This wheel brings 1.55 N m at stall to the last pinion of a servo's gear train. The pinion's 11 teeth (module 0.5, 25°, shift +0.4) are ground down to 5.9 mm over their top 2.2 mm, above a shoulder that serves here as zero height. A driving pinion with 9 teeth (module 0.4, 25°, shift +0.35, tip 4.6 mm) stands 9 mm away, from −0.2 to 2.2 mm, and turns four times faster. On the opposite side, 11 mm away, is a 6.7 mm shaft, whose gear wheel ends 0.2 mm below zero; the roof lies at 2.7 mm. The shaft's 12 mm bearing starts lower, at 2.4 mm, and reaches over the wheel. A stop lug on the shaft, level with the wheel, reaches 7.4 mm from the shaft's axis, but never turns more than 90° from pointing away. Parts are greased, speed is 333 rpm, and the year's need is 5,000.

Nine teeth at 4:1 give 36 teeth of module 0.4, shifted by −0.35 to keep the 9 mm centres. The tip circle of 14.9 mm passes the neighbouring shaft with 0.2 mm to spare, so a larger wheel is ruled out.

The tooth force is 1.55 / 0.0072 = 215 N. The face therefore uses all of the 2.2 mm seat. Even so, the flanks meet the driving pinion's at about 2,500 MPa (Hertz, at the pitch point). Stainless steel 420, hobbed and then hardened, begins to yield under the surface at about that (1.8 × 1,400 MPa), and endures only about half of it without limit. It stands short stalls with no margin, and the flanks will pit in time: how many stalls they last must be tested before the series is made. The faces are ground flat.

The torque leaves through a hole broached to the pinion's own teeth. At their mean radius of 2.7 mm it makes about 570 N, shared by eleven flanks. Friction alone is not relied on: the tips grip by 0.02 mm to centre the wheel, and retaining compound fills the play at the flanks. The hole is countersunk underneath, where it first meets the teeth as the wheel is pressed down to the shoulder.

The model, in CadQuery:

```python
"""Third wheel."""

from math import acos, cos, pi, radians, sin, tan
import cadquery as cq

LOADED_BACKLASH = 0.012
WHEEL_3 = dict(module=0.4, teeth=36, shift=-0.35, tip_d=14.9, pressure_angle=25, backlash=LOADED_BACKLASH)
PINION_3 = dict(module=0.5, teeth=11, shift=0.4, tip_d=6.8, pressure_angle=25, backlash=LOADED_BACKLASH)
WHEEL_3_W = 2.2
STUB_3 = dict(d=5.9, pilot_d=5, grip=0.02)
SOCKET_PLAY = 0.03
SOCKET_LEAD_IN = 0.05


def polar(radius, angle):
    return radius * cos(angle), radius * sin(angle)


def gear_outline(module, teeth, shift, tip_d, pressure_angle, backlash):
    """Involute teeth, one of them on +x."""
    pressure = radians(pressure_angle)
    pitch_r, tip_r = module * teeth / 2, tip_d / 2
    base_r, root_r = pitch_r * cos(pressure), pitch_r - module * (1.25 - shift)
    thickness = module * (pi / 2 + 2 * shift * tan(pressure)) - backlash

    def half_tooth(radius):
        roll = acos(min(base_r / radius, 1))
        return thickness / (2 * pitch_r) + tan(pressure) - pressure - tan(roll) + roll

    radii = [root_r + (tip_r - root_r) * k / 5 for k in range(6)]
    step = 2 * pi / teeth
    outline = cq.Workplane("XY").moveTo(*polar(root_r, -half_tooth(root_r)))
    for middle in (k * step for k in range(teeth)):
        rising = [polar(r, middle - half_tooth(r)) for r in radii]
        falling = [polar(r, middle + half_tooth(r)) for r in reversed(radii)]
        outline = (
            outline.spline(rising[1:], includeCurrent=True)
            .threePointArc(polar(tip_r, middle), falling[0])
            .spline(falling[1:], includeCurrent=True)
            .threePointArc(polar(root_r, middle + step / 2), polar(root_r, middle + step - half_tooth(root_r)))
        )
    return outline.close()


def socket(pinion, stub, depth):
    """A wheel's broached hole, which grips the tips of its pinion's stub and drives by their flanks."""
    teeth = {**pinion, "tip_d": stub["d"] - stub["grip"], "backlash": pinion["backlash"] - SOCKET_PLAY}
    return gear_outline(**teeth).extrude(depth)


wheel = (
    gear_outline(**WHEEL_3)
    .extrude(WHEEL_3_W)
    .cut(socket(PINION_3, STUB_3, WHEEL_3_W))
    .faces("<Z")
    .workplane()
    .cskHole(STUB_3["pilot_d"], STUB_3["d"] + 2 * SOCKET_LEAD_IN, 90)
)

result = wheel
```
